A motor's rotor is balanced after assembly by adding epoxy putty of 1.9 g/cm³ at its two ends. One ring at each end receives the putty; that makes 120,000 rings a year.

- Seat: a 24 mm ground shaft. The ring must hold by itself up to 6000 rpm, with no key or screw.
- The front ring also sets the rotor core 3 mm off the shaft's collar, which is 30 mm across.
- The core with its magnets is 43 mm across and turns in a 44 mm bore; the ring must stay inside the core's outline.
- Each ring must allow a correction of 5 g mm in any direction, in small steps.
- The putty must not be able to fly outward.
- The ring lies within 0.2 mm of the ends of strong magnets and should not short their field.

Holes that run along the axis hold putty against centrifugal force, since solid metal lies outside them. I put sixteen of 4 mm on a 34.2 mm circle. They start 15.1 mm from the axis, so the collar leaves the front ring's holes open for the putty. One filled hole is 38 mm³ x 1.9 = 0.07 g at 17.1 mm, or 1.2 g mm. Seven filled side by side add up to about 6 g mm, above the 5 asked, and the hole pitch of 22.5 degrees makes the steps small.

The ring is 41 mm across, 1 mm inside the core's outline all round, with 1.4 mm of metal outside the holes. It is 3 mm thick, the distance the core needs.

A flat ring full of through holes is pressed and sintered in one die. Stainless steel of an austenitic grade doesn't short the magnets. Sintering alone is too coarse for a press fit, so the bore is turned to 23.96 mm, a nominal 0.04 mm grip. A 0.4 mm chamfer on one side leads it onto the shaft.

CAD program (CadQuery, mm):

```python
"""Balance ring."""

import cadquery as cq

LEAD_IN = 0.4
CORE_SEAT_D = 24
RING_GRIP = 0.04
BALANCE_D, BALANCE_T = 41, 3
BALANCE_HOLES, BALANCE_CIRCLE, BALANCE_HOLE = 16, 34.2, 4  # putty in them corrects up to 6 g mm a ring; the rotor is balanced with a half key in the keyway at the shaft's drive end
BALANCE_BORE = CORE_SEAT_D - RING_GRIP


def make_balance_ring():
    return (
        cq.Workplane("XY")
        .circle(BALANCE_D / 2)
        .circle(BALANCE_BORE / 2)
        .extrude(BALANCE_T)
        .faces("<Z")
        .edges(cq.selectors.RadiusNthSelector(0))
        .chamfer(LEAD_IN)
        .faces(">Z")
        .workplane(origin=(0, 0, BALANCE_T))
        .polarArray(BALANCE_CIRCLE / 2, 0, 360, BALANCE_HOLES)
        .hole(BALANCE_HOLE)
    )


result = make_balance_ring()
```
